Hand control for feeding a tailstock centre on a small router. Datum: the face of the wheel's hub, looking away from the tailstock.
- Shaft: 6.47 mm, ending at 16.5 mm, with a 2 x 2 x 12 mm key centred at 8.5 mm. The last 0.5 mm of an M8 thread stands inside the hub face.
- An M8 nut lies directly before that face. Two screw heads end 3.5 mm before it, up to 25 mm from the axis.
- The table is 68 mm below the axis; fingers must pass between.
- About 1 N m by hand, 27 turns for full travel.
- It must not slide off, and must come off with hand tools.
- Bare hands, coolant mist, dust. 2,000 a year.

Fingers need room on three sides, and that sets the shape. A 67 mm wheel leaves 34.5 mm above the table and asks for about 1 / 0.0335 = 30 N at its edge. The four spokes are dished, so the 10 mm round rim begins 15 mm behind the hub's face, 18.5 mm clear of the screw heads.

Cast iron is poured to this shape in sand; only the hub is then machined. The rim is polished and chromed for bare hands and mist.

The hub is 17 mm long and covers the whole key. It is 25 mm across at its face and widens to 29 mm where the spokes start. The 6.5 mm bore has a broached 2 mm keyway. A countersink, 9 mm wide at the face, clears the stub of M8 thread. An M4 set screw opposite the keyway, 4.5 mm from the face, holds the wheel on the shaft.

CAD program (FreeCAD, mm):

```python
"""Handwheel."""

import FreeCAD as App
import Part
from FreeCAD import Vector

LEAD_IN = 0.5
HANDWHEEL_BORE = 6.5
FEED_KEY_W = 2
FEED_KEYWAY_TO = 4.25
HANDWHEEL_D, RIM_D, RIM_Z = 67, 10, 20
WHEEL_HUB_D, WHEEL_HUB_L, NAVE_D, NAVE_L, SET_SCREW_Z = 25, 9, 29, 17, 4.5
SPOKES, SPOKE_ROOT, SPOKE_TIP = 4, (10, 12.5, 12, 7), (27.5, 20, 8.5, 6)  # radius, height, width, thickness

ORIGIN, Z_AXIS = Vector(0, 0, 0), Vector(0, 0, 1)


def section(outer):
    """Half section of a solid round piece inside a run of (r, z)."""
    points = [Vector(r, 0, z) for r, z in [*outer, (0, outer[-1][1]), (0, outer[0][1])]]
    return Part.Face(Part.makePolygon(points + points[:1]))


RIM_R = (HANDWHEEL_D - RIM_D) / 2
SET_SCREW_ANGLE, HANDWHEEL_SINK_D = 180, 9


def handwheel_casting():
    hub = [(WHEEL_HUB_D / 2, 0), (WHEEL_HUB_D / 2, WHEEL_HUB_L), (NAVE_D / 2, WHEEL_HUB_L + 2), (NAVE_D / 2 - 2, NAVE_L - 1), (NAVE_D / 2 - 4, NAVE_L)]
    casting = section(hub).revolve(ORIGIN, Z_AXIS, 360)
    rim = Part.makeTorus(RIM_R, RIM_D / 2, Vector(0, 0, RIM_Z))
    ends = []
    for r, z, width, thick in (SPOKE_ROOT, SPOKE_TIP):
        ellipse = Part.Ellipse(Vector(r, width / 2, z), Vector(r, 0, z + thick / 2), Vector(r, 0, z))
        ends.append(Part.Wire(ellipse.toShape()))
    spoke = Part.makeLoft(ends, True, True)
    spokes = [spoke.rotated(ORIGIN, Z_AXIS, k * 360 / SPOKES) for k in range(SPOKES)]
    return casting.multiFuse([rim, *spokes]).removeSplitter()


wheel = handwheel_casting()
bore_r = HANDWHEEL_BORE / 2
bore = section([(bore_r + LEAD_IN, 0), (bore_r, LEAD_IN), (bore_r, NAVE_L - LEAD_IN), (bore_r + LEAD_IN, NAVE_L)])
wheel = wheel.cut(bore.revolve(ORIGIN, Z_AXIS, 360))
wheel = wheel.cut(Part.makeCone(HANDWHEEL_SINK_D / 2, 0, HANDWHEEL_SINK_D / 2))
wheel = wheel.cut(Part.makeBox(FEED_KEYWAY_TO, FEED_KEY_W, NAVE_L, Vector(0, -FEED_KEY_W / 2, 0)))
set_screw = Part.makeCylinder(2, WHEEL_HUB_D / 2 + 1, Vector(0, 0, SET_SCREW_Z), Vector(1, 0, 0))
wheel = wheel.cut(set_screw.rotated(ORIGIN, Z_AXIS, SET_SCREW_ANGLE))

result = wheel.removeSplitter()
Part.show(result)
```
